A rubber track is tightened by pushing its front axle forward with two M12 eye bolts, one along each outer wall of the steel track beam. Design the fixed point that each bolt's nuts bear on. The bolt runs parallel to the wall, its axis 13 mm out, and nothing may stand more than 26.5 mm from the wall, where the track's edge is.

In full reverse each bolt pushes back with about 1,500 N. Expect mud, water and stones; 1,600 are needed a year.

A small plate welded square to the beam wall gives both nuts a flat face, one for the thrust and one to lock. It is laser-cut from S235, 26 mm deep and 32 mm along the weld, which keeps it just inside the track's edge.

The thrust bends the plate about its foot: 1,500 N × 13 mm = 19.5 N m. The welds hold only 8 mm of the foot at each end, so at 8 mm thick it has 2 × 8 × 8² / 6 = 171 mm³, and the stress is 114 MPa, half its yield. A 4 mm plate would see 457 MPa, almost twice its yield.

The middle of the foot has no room for a weld: an M12 nut is 20.8 mm across its corners, which turn 2.6 mm from the wall, and a usual 4 mm fillet would hold it off the plate. So the fillet goes round each end of the foot and only 8 mm along both faces, and the 16 mm between stay free of weld. It stops √(8² + 9²) = 12.0 mm from the bolt's axis, and the nut's corners reach only 10.4 mm. With a throat of 2.8 mm the welds on the faces see 19,500 / 8 / (2 × 8 × 2.8) = 54 MPa, even without those across the ends.

The 13 mm clearance hole leaves only 6.5 mm to the outer edge, less than the plate's thickness. That is too near for a punch, but a laser cuts it cleanly, so the hole is cut along with the outline. The two outer corners are rounded to 8 mm.

The part in FreeCAD (millimetres):

```python
"""Tension lug. The origin is on the bolt's axis, in the face toward the axle; the beam wall lies at x = -13."""

import FreeCAD as App
import Part
from FreeCAD import Vector

CLEAR = {3: 3.4, 4: 4.5, 5: 5.5, 6: 6.6, 8: 9, 10: 11, 12: 13}  # ISO 273 holes
HEAVY = 8
EYE_WASHER = 6
EYE_W = 14

reach = EYE_WASHER + EYE_W / 2
part = Part.makeBox(2 * reach, 32, HEAVY, Vector(-reach, -16, 0))
corners = [
    e for e in part.Edges
    if abs(e.CenterOfMass.x - reach) < 1e-3 and abs(e.CenterOfMass.z - HEAVY / 2) < 1e-3
]
part = part.makeFillet(8, corners)
part = part.cut(Part.makeCylinder(CLEAR[12] / 2, HEAVY))

result = part
Part.show(result)
```
